Last gear of a cat toy's drive. It turns freely on a hub's spindle and drives it only through a sprung dog, which must ride over and click when a cat holds the tail, at 0.07 N m at most. Heights are from the hub's land, on which the gear sits; mm. The spindle is acetal, 6.4 in diameter, narrows upward by 0.5 degrees a side, and is round up to 8.4; a cap closes above at 8.6. The dog is a nylon ring, 15.6 outside and 9.3 inside, with twelve V teeth pointing down, 0.8 high, their roots at 2.4. A spring presses it with 7.2 N, 9.2 N when lifted. The driving pinion is nylon: 12 teeth, module 0.7, 20 degrees, shift +0.3, 21 away, from 6 to 10.5. Below it a wheel of radius 10.4 on the same axis spans 3.5 to 6; both can rise by 0.3. A plate turns overhead at 10.8; from it two claws hang into slots in the dog, down to 5.1 and 16.3 across their corners. Greased; 60,000 a year.

The gear has to be a wheel, a bearing and half a clutch within 10 mm of height. Moulded in acetal, it makes all three in one shot and runs well on the nylon pinion and dog. Acetal on the hub's acetal is a poorer pair, but there it slides only while the clutch slips, and in grease.

The rim has 48 teeth for 4 to 1, shifted −0.3 to match the pinion, and is 3.5 mm wide. At 0.07 N m a tooth carries 4.2 N. A 1.6 mm web joins the rim to a cup that hangs down to the hub's land. The cup is 16.8 mm wide inside, which clears the dog and the claws, and about 19.7 mm outside, which passes the neighbouring wheel with some 0.8 mm to spare.

On the cup's floor stand twelve V detents, 0.8 mm high, with flanks of about 30 degrees. The flats between them and on their crests are only 2 degrees wide, so the dog drops back in from nearly everywhere. Within 2 degrees of crest on crest it can stay up, and then drives by friction alone until the tail next drags. A central sleeve gives 8.3 mm of bearing on the spindle, with 0.14 mm of play, and 0.3 mm of float under the cap.

The model, in CadQuery:

```python
"""Output gear. It turns freely on the hub's spindle, and drives it through the clutch that lies in its cup. The hub's land is at z = 26."""

import math
import cadquery as cq


def sin(angle):
    return math.sin(math.radians(angle))


def cos(angle):
    return math.cos(math.radians(angle))


def tan(angle):
    return math.tan(math.radians(angle))


def polar(radius, angle):
    return radius * cos(angle), radius * sin(angle)


CHASSIS_WALL = 1.6
THIN_WALL = 1.4
DRAFT, RIB_DRAFT = 1, 0.5
LEAD_IN = 0.3
ROOT_R = 0.5
STAGES = ((0.5, 12, 34, 0.3), (0.5, 12, 38, 0.3), (0.5, 12, 40, 0.3), (0.7, 12, 48, 0.3))  # module, pinion, wheel, the pinion's shift
PRESSURE_ANGLE, ADDENDUM, DEDENDUM, BACKLASH = 20, 1, 1.25, 0.16  # in modules; contact ratio 1.5, and over 1.1 with all play
FIRST_WHEEL_Z = 23.5
WHEEL_STEP = 3
OUTPUT_FACE = 3.5
WHEEL_Z = [FIRST_WHEEL_Z + k * WHEEL_STEP for k in range(len(STAGES))]
OUTPUT_TOP = WHEEL_Z[-1] + OUTPUT_FACE
SPINDLE_D = 6.4
SPINDLE_PLAY = 0.14
SLEEVE_D = 9
SLEEVE_TOP = 34.3
CUP_Z, CUP_D, DETENTS, DETENT, DETENT_LAND = 26, 16.8, 12, 0.8, 2  # the land in degrees
DETENT_Z = CUP_Z + CHASSIS_WALL


def post(d, root, tip, draft=RIB_DRAFT):
    """A round post, or the room of a core pin: d across at its tip, and wider toward its root."""
    return turned((0, root), (d / 2 + abs(tip - root) * tan(draft), root), (d / 2, tip), (0, tip))


def turned(*points):
    """The solid of revolution of an outline of (radius, z) points."""
    return cq.Workplane("XZ").polyline(points).close().revolve(360, (0, 0, 0), (0, 1, 0))


def teeth(module, count, shift, z):
    """An involute spur outline with round roots and a tooth on +X."""
    pitch = module * count / 2
    base, tip, root = pitch * cos(PRESSURE_ANGLE), pitch + (ADDENDUM + shift) * module, pitch - (DEDENDUM - shift) * module
    thickness = module * (math.pi / 2 + 2 * shift * tan(PRESSURE_ANGLE) - BACKLASH / 2)

    def half_angle(radius):
        roll = math.acos(min(base / radius, 1))
        return math.degrees(thickness / (2 * pitch) + tan(PRESSURE_ANGLE) - (math.tan(roll) - roll)) - PRESSURE_ANGLE

    foot = root + 0.25 * module
    radii = (foot, (max(base, foot) + tip) / 2, tip)
    step = 360 / count
    outline = cq.Workplane("XY", origin=(0, 0, z)).moveTo(*polar(foot, -half_angle(foot)))
    for k in range(count):
        at = 360 * k / count
        rising, falling = ([polar(r, at + side * half_angle(r)) for r in radii] for side in (-1, 1))
        outline = (
            outline.threePointArc(rising[1], rising[2])
            .lineTo(*falling[2])
            .threePointArc(falling[1], falling[0])
            .threePointArc(polar(root, at + step / 2), polar(foot, at + step - half_angle(foot)))
        )
    return outline.close()


def detents():
    """The clutch's ring of V teeth on z = 0; their flanks rise at 30 degrees, and there is a flat only 2 degrees wide between them."""
    crest, foot = DETENT_LAND / 2, 180 / DETENTS - DETENT_LAND / 2

    def section(r):
        return [(-r * tan(foot), 0), (r * tan(foot), 0), (r * tan(crest), DETENT), (-r * tan(crest), DETENT)]

    inner, outer = SLEEVE_D / 2 - 0.5, CUP_D / 2 + 0.5
    tooth = (
        cq.Workplane("YZ", origin=(inner, 0, 0))
        .polyline(section(inner)).close()
        .workplane(offset=outer - inner)
        .polyline(section(outer)).close()
        .loft(ruled=True)
    )
    return [tooth.rotate((0, 0, 0), (0, 0, 1), 360 * k / DETENTS) for k in range(DETENTS)]


module, _, wheel, shift = STAGES[-1]
rim_r, web_z = module * (wheel / 2 - DEDENDUM - shift) - CHASSIS_WALL, OUTPUT_TOP - CHASSIS_WALL
bore, taper = (SPINDLE_D + SPINDLE_PLAY) / 2, (SLEEVE_TOP - CUP_Z) * tan(RIB_DRAFT)

gear = (
    teeth(module, wheel, -shift, WHEEL_Z[-1])
    .extrude(OUTPUT_FACE)
    .cut(post(2 * rim_r, WHEEL_Z[-1], web_z, DRAFT))
    .union(post(CUP_D + 2 * THIN_WALL, web_z, CUP_Z))
)
gear = gear.edges("%CIRCLE").filter(lambda e: abs(e.Center().z - web_z) < 0.01).fillet(ROOT_R)
gear = gear.cut(post(CUP_D, OUTPUT_TOP, DETENT_Z)).union(post(SLEEVE_D - 2 * taper, DETENT_Z, SLEEVE_TOP))
for detent in detents():
    gear = gear.union(detent.translate((0, 0, DETENT_Z)))
gear = gear.cut(turned((0, CUP_Z), (bore + LEAD_IN, CUP_Z), (bore, CUP_Z + LEAD_IN), (bore - taper, SLEEVE_TOP), (0, SLEEVE_TOP)))

result = gear
```
